A toy drone holds its height with a pressure sensor on its circuit board. Rotor gusts and light upset the reading, so a lid of open-cell foam, 5 x 5 mm, has to sit over the sensor without pressing on it.

Design the piece between lid and board. With its solder the sensor fits within 2.5 x 2.2 mm and is less than 1 mm high. The lid's underside belongs 1 mm above the board. A patch of 6 x 6 mm centred on the sensor is free of other parts. Air must still reach the sensor through the lid. Loads are only vibration and the odd 1 m drop, and the piece is placed by hand or with tweezers. Yearly need: 200,000.

The lid needs a spacer that seals round the sensor, so the piece is a small frame: 5 x 5 mm outside to match the lid, and 1 mm thick to set its height.

Foam suits it because it follows the board's surface and closes the gap that gusts would use. With adhesive on both faces it holds to board and lid without another fastener. A flat shape in sheet foam is die cut, outline and window together.

The window is 2.9 x 2.6 mm, 0.2 mm clear of the sensor on each side. That leaves bands of 1.05 and 1.2 mm for the adhesive. Corners are rounded, 1 mm outside and 0.5 mm in the window, so that the cutting rule can be bent and the corners do not lift.

CAD program (OpenSCAD, mm):

```openscad
// Barometer collar. Adhesive on both faces; it carries the open-cell foam that keeps light and rotor wash off the barometer.

$fn = 96;

eps = 0.01;

pad_corner = 1;
barometer_foam = [5, 5, 1];
barometer_window = [2.9, 2.6];
window_corner = 0.5;

module rounded_rectangle(size, radius) {
    offset(r = radius)
        square([size[0] - 2 * radius, size[1] - 2 * radius], center = true);
}

module pad(size, window) {
    difference() {
        linear_extrude(height = size[2])
            rounded_rectangle([size[0], size[1]], pad_corner);
        translate([0, 0, -eps])
            linear_extrude(height = size[2] + 2 * eps)
                rounded_rectangle(window, window_corner);
    }
}

pad(barometer_foam, barometer_window);
```
